- Job: the soft grip face in the palm of a robot hand. It keeps a 0.5 kg tool with a 34 to 38 mm handle from sliding.
- It sits on a curved, printed PLA cover with a 2 mm wall, which may be recessed or pierced to suit.
- Positions on the cover, from the wrist face's centre, X to the thumb and Z to the fingers: the face spans X −40 to 46 at mid height. It ends at Z 99 for X above −16, and at Z 80 for X below −23. The wrist joint is at Z 8.
- A moving thumb passes through the corner beyond the points (20, 18), (13, 38) and (46, 62).
- Load: four fingertips press the tool on it with 48 N in all, while up to 40 N pushes along the tool.
- Fingertips close over its edge and must not catch there.
- Indoors, 10 to 35 °C; 300 a year.

Grip and a curved seat call for silicone, cured in a two-piece mould. The pad follows the cover's curve and is 3 mm thick: 0.6 mm sunk in a recess, whose edge takes part of the sideways push, and 2.4 mm proud.

Its outline covers about 73 × 67 mm. It steps in at the lower thumb side to stay clear of the thumb's opening, and drops on the little finger's side, where the palm ends lower.

The edge is bevelled all round, running in about 3 mm over its proud height, so a closing fingertip slides up it and does not hook behind.

Silicone adhesive on a primer bonds the pad to the cover; common glues do not hold on silicone. Over the pad's 3150 mm² the 40 N push comes to about 0.013 MPa, where such a bond takes about 1 MPa. An edge left dry could still peel, so the adhesive must reach right out to it. Six studs of 3 mm key the pad in case the bond lets go: they pass through the cover and end in 4 mm heads behind its wall. They stand 6 mm or more inside the edge and do not hold it down. The heads taper to 2.4 mm at the tip, which leads them into 3 mm holes, and are soft enough to strip out of the mould. Pushed in alone, a head jams with its tip only 0.6 mm into a hole 1.4 mm deep, which leaves nothing to grip from behind. So each tip is carried on as a tail 2.4 mm thick and 15 mm long. It stands 14 mm out behind the wall when the head jams, pulls the head through, and is then cut off flush with the tip.

The model, in build123d:

```python
"""Palm pad. X and Z are the brief's; Y runs toward the back of the hand, from 4 mm behind the wrist face's centre."""

import math
from functools import cache
from build123d import *

PALM_ROWS = [  # z, x from and to, front, back, widest at y, fullness of front and back
    (0, -27, 27, -29.5, 21.5, -4, 2.5, 2.5),
    (8, -28.5, 28.5, -30.5, 22.5, -4, 2.6, 2.6),
    (18, -32.5, 34, -30, 22.5, -5, 2.6, 3),
    (30, -37, 41, -28.5, 22.5, -6, 2.6, 3.6),
    (43, -40, 46, -27, 22.5, -7, 2.8, 4),
    (56, -42, 48, -25, 22.5, -7, 3, 4),
    (70, -42.5, 46.5, -22.5, 22.5, -7, 3.2, 4),
    (84, -42.5, 43.5, -19.5, 22, -7, 3.5, 4.2),
    (96, -41.5, 41.5, -16.5, 21.7, -7, 3.6, 4.2),
    (103, -40.5, 41, -13.5, 19, -7, 3.6, 4.2),
    (109, -39.5, 40.5, -11, 12, -7, 3.6, 4.2)]
WALL = 2
PALM_PAD = [(-11, 86, 5), (37, 88, 4), (40.5, 63, 5), (17, 54, 10), (8.5, 44, 10), (8, 30, 7), (-23, 18.5, 9), (-32, 42, 30), (-33.5, 66, 9), (-19, 74, 8)]
PAD_PROUD, PAD_SUNK, PAD_BEVEL = 2.4, 0.6, 3.5
PAD_STUDS, STUD_D, STUD_HEAD = [(-6, 80), (20, 80), (20, 62), (-18, 62), (-12, 46), (-4, 33)], 3, 4  # they key the bonded pad to the cover
STUD_TAIL = 15  # pulls the stud's head through the cover, and is then cut off flush
CUT = Mode.SUBTRACT
KEEP = Mode.INTERSECT
FACING = Rot(90, 0, 0)  # an outline in x and z, with its depth along -y


def outline(points, plane=Plane.XY):
    with BuildSketch(plane) as sketch:
        Polygon(*[p[:2] for p in points], align=None)
        for x, y, radius in (p for p in points if len(p) == 3):
            fillet(sketch.vertices().sort_by_distance((x, y, 0))[0], radius)
    return sketch.sketch


def turned(points):
    with BuildPart() as part:
        revolve(outline(points, Plane.XZ), Axis.Z)
    return part.part


def polar(radius, angle):
    return radius * math.cos(math.radians(angle)), radius * math.sin(math.radians(angle))


def palm_section(z, x0, x1, front, back, widest, full_front, full_back, grow):
    points = []
    for k in range(32):
        c, s = polar(1, 90 + 360 * k / 32)
        full, deep = (full_back, back - widest) if s > 0 else (full_front, widest - front)
        reach = (abs(c) ** full + abs(s) ** full) ** (-1 / full)
        points.append(Vector((x0 + x1) / 2 + ((x1 - x0) / 2 + grow) * c * reach, widest + (deep + grow) * s * reach, z))
    return Face(Wire(Edge.make_spline(points, periodic=True, parameters=list(range(33)))))


@cache
def palm_skin(grow=0):
    with BuildPart() as part:
        loft([palm_section(*row, grow) for row in PALM_ROWS])
    return part.part


def pad_rims(inset, proud, y):
    """The palm pad's outline, drawn in by inset: on the plane at y, and standing proud of the skin."""
    edges = outline(PALM_PAD, Plane.XZ).wire().order_edges()
    spots = [[edge @ t + (edge % t).cross(Vector(0, inset, 0)) for t in (0, 0.25, 0.5, 0.75, 1)] for edge in edges]
    skin = palm_skin(proud).faces().sort_by(SortBy.AREA)[-1]
    depths = lambda p: y, lambda p: min(hit.Y for hit, _ in skin.find_intersection_points(Axis(p, (0, -1, 0))))
    return [Wire([Edge.make_spline([(p.X, depth(p), p.Z) for p in row], parameters=list(range(5))) for row in spots]) for depth in depths]


@cache
def palm_pad_blank():
    """Its edge is bevelled all round, so that no fingertip hooks behind it."""
    with BuildPart() as part:
        # It starts at y = 0, behind the ends of the studs' tails
        add(Solid.make_loft([*pad_rims(0, 0, 0), *reversed(pad_rims(PAD_BEVEL, PAD_PROUD + 0.3, -36))], ruled=True))
        add(palm_skin(PAD_PROUD), mode=KEEP)
    return part.part


def palm_pad_seat():
    """All that lies behind the palm pad and its studs."""
    with BuildPart() as part:
        add(palm_skin(-PAD_SUNK))
        for x, z in PAD_STUDS:
            rim = [(x + dx, 0, z + dz) for dx, dz in (polar(STUD_D / 2, 45 * k) for k in range(8))]
            inside = max(min(hit.Y for hit, _ in palm_skin(-WALL).find_intersection_points(Axis(p, (0, -1, 0)))) for p in rim)
            stud = turned([(0, -2 - STUD_TAIL), (1.2, -2 - STUD_TAIL), (1.2, -2), (STUD_HEAD / 2, -0.5), (STUD_HEAD / 2, -0.2), (STUD_D / 2, 0), (STUD_D / 2, 6), (0, 6)])
            add(FACING * Pos(x, z, -inside) * stud, mode=CUT)
    return part.part


@cache
def make_palm_pad():
    with BuildPart() as part:
        add(palm_pad_blank())
        add(palm_pad_seat(), mode=CUT)
    return part.part


result = make_palm_pad()
```
